One plate carries a gearmotor and, above it, a bearing block with two driven spindles; chains join them in front. Datum: the plate's middle, y across, z up.

- Spindles at y ±36, z 151, 28 mm across where they pass. Their bearings, 42 mm outside, sit in the block and must be held in by their outer rings. The block takes M8 screws at y 0, z 129 and 173.
- Motor axis at z -29.6. Its 130 mm flange passes through and moves 4 mm up and 4 mm down to tension the chains. It hangs on a carrier with four M8 screws, 62 mm from the axis in y and z.
- Four M8 screws hold the plate to the machine at y ±100, z -104 and 36.
- A 6 mm cable in a 12 mm grommet passes at y 95, z -39.
- A sheet cover, 256 x 454 mm inside, closes over the edges on M5 screws at z ±170.
- Chain pull reaches 1,310 N, 73 mm in front.
- 80 a year.

The chain pull bends the plate between block and motor: 1,310 N x 73 mm = 96 N m. Level with the motor carrier's upper screws about 147 mm of width is left between the holes. At 10 mm thickness that gives 39 MPa, so S235 is enough. Ten millimetres also leaves room for M5 threads in the edges.

The plate is 256 x 453 mm, which fills the cover's width and leaves 1 mm in height. It is laser-cut, then drilled and tapped.

Two 38 mm holes let the spindles through with 5 mm of air, and their rims overlap the 42 mm bearings by 2 mm, on the outer rings only. The motor's opening is a slot 138 mm wide and 146 mm high. It leaves 4 mm round the flange at both ends of its travel. The carrier's screws go into M8 threads in the plate; block and machine screws pass through 9 mm holes.

The model, in CadQuery:

```python
"""Drive plate. The origin is the plate's middle; x and y here are the brief's y and z. The guard is the sheet cover."""

import math
import cadquery as cq

SIDES = (-1, 1)
PITCH = {3: 0.5, 4: 0.7, 5: 0.8, 6: 1, 8: 1.25, 10: 1.5, 12: 1.75, 14: 2}  # ISO metric coarse threads
CLEAR = {3: 3.2, 5: 5.5, 6: 6.6, 8: 9, 10: 11, 12: 13.5}  # clearance holes
HOSE_WAY = 12
ROLLER_SPAN = 72
ROLLER_Z = 925
ROWS = [s * ROLLER_SPAN / 2 for s in SIDES]
GUARD_W = 260
GUARD_H = 458
GUARD_Z = 774
GUARD_T = 2
GUARD_SCREWS = 340
GUARD_PLAY = 1  # over the drive plate's height, for paint and bends
DRIVE_PLATE_T = 10
DRIVE_SPACERS = [(y, z) for y in (-100, 100) for z in (670, 810)]
DRIVE_PITCH, DRIVE_TEETH, DRIVE_LINKS = 12.7, 15, 44  # ISO 606 08B-1; the clips of the two connecting links face away from each other
DRIVE_SPAN = (DRIVE_LINKS - DRIVE_TEETH) / 2 * DRIVE_PITCH
MOTOR_Z = ROLLER_Z - math.sqrt(DRIVE_SPAN ** 2 - (ROLLER_SPAN / 2) ** 2)
MOTOR_PLATE_SCREWS = 124
MOTOR_SHIFT = 8
MOTOR_WAY = 138
BLOCK_SCREWS = 44
BLOCK_SHOULDER_D = 38
STOP_CABLE = (95, 735)


def tap(body, plane, points, m, depth, way):
    """Blind threads, with the core hole three pitches deeper."""
    for d, length in [(m, depth), (m - PITCH[m], depth + 3 * PITCH[m])]:
        body = body.cut(plane.pushPoints(points).circle(d / 2).extrude(way * length))
    return body


def corners(w, h, x=0, y=0):
    return [(x + a * w / 2, y + b * h / 2) for a in SIDES for b in SIDES]


def drive_plate_screw_places():
    return [(y, z - GUARD_Z) for y, z in [(0, ROLLER_Z + s * BLOCK_SCREWS / 2) for s in SIDES] + DRIVE_SPACERS]


def motor_plate_screw_places(z=0):
    return corners(MOTOR_PLATE_SCREWS, MOTOR_PLATE_SCREWS, 0, z)


w = GUARD_W - 2 * GUARD_T
plate = (
    cq.Workplane("XY")
    .rect(w, GUARD_H - 2 * GUARD_T - GUARD_PLAY)
    .pushPoints([(y, ROLLER_Z - GUARD_Z) for y in ROWS])
    .circle(BLOCK_SHOULDER_D / 2)
    .pushPoints([(0, MOTOR_Z - GUARD_Z)])
    .slot2D(MOTOR_SHIFT + MOTOR_WAY, MOTOR_WAY, 90)
    .pushPoints(motor_plate_screw_places(MOTOR_Z - GUARD_Z))
    .circle(8 / 2)
    .pushPoints(drive_plate_screw_places())
    .circle(CLEAR[8] / 2)
    .pushPoints([(STOP_CABLE[0], STOP_CABLE[1] - GUARD_Z)])
    .circle(HOSE_WAY / 2)
    .extrude(DRIVE_PLATE_T / 2, both=True)
)
for s in SIDES:
    edge = cq.Workplane("YZ", origin=(s * w / 2, 0, 0))
    plate = tap(plate, edge, [(k * GUARD_SCREWS / 2, 0) for k in SIDES], 5, 12, -s)

result = plate
```
